We need a cover that keeps grease in, and grit out of, a steering gear pair on top of a swing arm. Heights are above the arm's top, distances from the kingpin's axis toward the motor.

The large gear is 93 across its tips. A stop pin in it rises to 29, and the kingpin ends at 26, with a cable leaving its 18 bore upward. The motor mount is a block 76 wide and 30 high, from 33 to 89 out, with an M4 thread in each side at 68 out and 15 up. Under its 6 mm roof it is hollow for the pinion and the edge of the large gear, and open toward the kingpin and, as far as 44 out, at both sides. On it, 60 out, stands a gearbox 52 across, which widens to a 57 motor 52 higher up. A loose floor disc, 99 across and 1.2 thick, lies on the arm round the kingpin and must be held down.

The cover goes on and comes off with the motor in place. It bears no load but splashes. Forty a year.

Forty light covers a year don't pay for a mould, so it is printed in ASA, which stands weather. It is printed on its roof, so the cavity opens upward and needs no support. The 2.4 mm walls are solid to hold grease.

A round part with a 97 bore leaves 2 mm round the gear. Straight sides run back along the mount's cheeks, 76.4 apart, and end in two ears with 4.5 holes for the M4 screws. At 76 they would have no play on the mount, and a print easily comes out a few tenths tight. The screws draw the ears in over the 0.2 on each side. The ceiling is at 30.2, just over the mount and 1.2 above the stop pin.

The opening for the gearbox is a half circle 52.6 across in front and runs out to the rear at the full 76.4. The cover can be slid in round the gearbox, below the wider motor, and then lowered. A 19 hole lets the cable out. A plain hole would stand open round the much thinner cable, 4.2 above the kingpin's end, and splashes and grit could reach the gears. So a collar round it, 19 inside and 25 outside, hangs down 3.2 from the ceiling, ends 1 above the kingpin and leads them on into its bore.

At the foot, a recess 99.4 across takes the floor disc. The narrower bore above overlaps its edge by 1 mm and holds it down.

The model, in CadQuery:

```python
"""Gear case. It closes the motor mount round the steering gears and holds their grease. z runs from the underside of the swing arm."""

import cadquery as cq

CLEAR = {3: 3.4, 4: 4.5, 5: 5.5, 6: 6.6, 8: 9}
ARM_T = 30
ARM_W = 76
KINGPIN_BORE = 18
KINGPIN_TOP = 56
STEER_MODULE = 1.5
STEER_TEETH = 60
PINION_TEETH = 20
STEER_OFFSET = STEER_MODULE * (STEER_TEETH + PINION_TEETH) / 2
MOUNT_H = 30
CASE_BORE, CASE_WALL, CASE_FLOOR, CASE_SCREW, CASE_PLAY = 97, 2.4, (99, 1.21), (68, 45), 0.2


def block(x0, x1, y0, y1, z0, z1):
    return cq.Workplane("XY", origin=(x0, y0, z0)).box(x1 - x0, y1 - y0, z1 - z0, centered=False)


def boss(d, z0, z1, at=(0, 0)):
    return cq.Workplane("XY", origin=(*at, z0)).circle(d / 2).extrude(z1 - z0)


GEARBOX_D = 52

ceiling, side, ear = ARM_T + MOUNT_H + CASE_PLAY, ARM_W / 2 + CASE_PLAY, CASE_SCREW[0] + 7
screws = cq.Workplane("YZ").center(*CASE_SCREW).circle(CLEAR[4] / 2).extrude(ARM_W, both=True)

case = (
    boss(CASE_BORE + 2 * CASE_WALL, ARM_T, ceiling + CASE_WALL)
    .union(block(-side - CASE_WALL, side + CASE_WALL, 0, ear, ARM_T, ceiling + CASE_WALL))
    .cut(boss(CASE_BORE, ARM_T, ceiling))
    .cut(block(-side, side, 0, ear, ARM_T, ceiling))
    .cut(boss(CASE_FLOOR[0] + 2 * CASE_PLAY, ARM_T, ARM_T + CASE_FLOOR[1]))
    .union(boss(KINGPIN_BORE + 7, KINGPIN_TOP + 1, ceiling))  # collar that keeps splashes and grit from the gears
    .cut(boss(KINGPIN_BORE + 1, KINGPIN_TOP + 1, ceiling + CASE_WALL))
    .cut(boss(GEARBOX_D + 3 * CASE_PLAY, ceiling, ceiling + CASE_WALL, (0, STEER_OFFSET)))
    .cut(block(-side, side, STEER_OFFSET, ear, ceiling, ceiling + CASE_WALL))
    .cut(screws)
)

result = case
```
